This bracket joins one side of a 220 mm wide network switch to the front post of a 19-inch rack. The same part must fit left and right.

Datum: the switch's side wall, at its front plane and mid-height.

- Switch: M3 threads 15 mm behind the front at ±8 mm height, and 32 mm behind at mid-height. Screws: ISO 7046 M3 × 8, 90 degree heads 5.5 mm across, 1.65 mm high; heads flush.
- Post: starts 115 mm outward. Holes 122.55 mm outward at ±15.875 mm height, up to 3 mm off sideways. Rack screws up to M6.
- Front: level with the switch's, ends 131.3 mm outward, 43.66 mm high.
- Loads: 15 N down, 120 mm behind the front; 50 N rearward, leaving no permanent bend.
- Sag 240 mm behind the front: 1 mm at most.
- Black, in dry rooms; must conduct from screws to bare post.
- 40,000 a year.

The part has to cross 115 mm of air and lie flat on two surfaces at right angles, so it is one L of 4 mm galvanised steel, ordered with 250 MPa yield. Even at 40,000 a year it is laser-cut and bent on a press brake, to a 4 mm inside radius, and is then drilled, countersunk, tumbled and powder coated black. The countersinks and the back of the tip stay bare for earthing.

The bare part is 43.5 mm high and 131.14 mm long, leaving 0.08 mm for coat on each surface. Slots of 13.5 × 7.5 mm leave webs of at least 2 mm, and give an M6 screw 3.6 mm each way. These webs rule out a progressive die: to punch cleanly they would have to be as wide as the sheet is thick, and at 4 mm the slot would no longer pass M6.

The 6.3 mm countersinks seat the heads flush, and the screws reach 4 mm into the switch. Their holes are drilled after bending, as the front two start only 5 mm from the bend, which could pull them oval. All holes are symmetric about mid-height, so the part turns over for the other side.

The sag target sets the thickness: a 2 mm face twists about 1.3 degrees, roughly 5 mm at 240 mm. Twist falls with the cube of thickness. At 4 mm, with a shear modulus of 80,000 MPa, it is 15 × 120 × 115 / (80,000 × 43.5 × 4³ / 3) = 0.0028 rad, which leaves a sag of about 0.7 mm.

The part in CadQuery (millimetres):

```python
"""Ear. Origin at the outer corner of the bend, at mid-height; the face runs along +x, the flange along +y."""

import cadquery as cq

PANEL_WIDTH = 482.6
PANEL_HEIGHT = 43.66
RACK_HOLE_SPAN = 465.1
SLOT_PITCH = 31.75
SLOT_LENGTH = 13.5
SLOT_WIDTH = 7.5  # clears M6, 12-24 and 10-32 rack screws
SWITCH_WIDTH = 220
THICKNESS = 4  # the flat face twists by about 0.16 degrees under 15 N, 120 mm behind the front
COAT = 0.08
BEND_RADIUS = 4
CORNER_RADIUS = 1
HEIGHT = PANEL_HEIGHT - 2 * COAT
FACE_LENGTH = (PANEL_WIDTH - SWITCH_WIDTH) / 2 - 2 * COAT
FLANGE_LENGTH = 38
SLOT_X = FACE_LENGTH - (PANEL_WIDTH - RACK_HOLE_SPAN) / 2
SLOT_HEIGHTS = [SLOT_PITCH / 2, -SLOT_PITCH / 2]
HOLE_D = 3.5
COUNTERSINK_D = 6.3  # ISO 15065 for M3
COUNTERSINK_ANGLE = 90
FRONT_HOLE_Y = 15
FRONT_HOLE_PITCH = 16
REAR_HOLE_Y = 32
HOLES = [(REAR_HOLE_Y, 0), (FRONT_HOLE_Y, FRONT_HOLE_PITCH / 2), (FRONT_HOLE_Y, -FRONT_HOLE_PITCH / 2)]

ear = (
    cq.Workplane("XY")
    .polyline([
        (0, 0),
        (FACE_LENGTH, 0),
        (FACE_LENGTH, THICKNESS),
        (THICKNESS, THICKNESS),
        (THICKNESS, FLANGE_LENGTH),
        (0, FLANGE_LENGTH),
    ])
    .close()
    .extrude(HEIGHT / 2, both=True)
)
ear = ear.edges("|Z").edges(cq.selectors.NearestToPointSelector((THICKNESS, THICKNESS, 0))).fillet(BEND_RADIUS)
ear = ear.edges("|Z").edges(cq.selectors.NearestToPointSelector((0, 0, 0))).fillet(BEND_RADIUS + THICKNESS)

# Rounded corners at both free ends
ear = ear.faces(">X").edges("|Y").fillet(CORNER_RADIUS)
ear = ear.faces(">Y").edges("|X").fillet(CORNER_RADIUS)

# Slots for the rack screws
slots = (
    cq.Workplane("XZ")
    .pushPoints([(SLOT_X, z) for z in SLOT_HEIGHTS])
    .slot2D(SLOT_LENGTH, SLOT_WIDTH)
    .extrude(-THICKNESS)
)
ear = ear.cut(slots)

# Holes for the switch's screws, countersunk from inside the bend
ear = (
    ear.copyWorkplane(cq.Workplane("YZ", origin=(THICKNESS, 0, 0)))
    .pushPoints(HOLES)
    .cskHole(HOLE_D, COUNTERSINK_D, COUNTERSINK_ANGLE)
)

result = ear
```
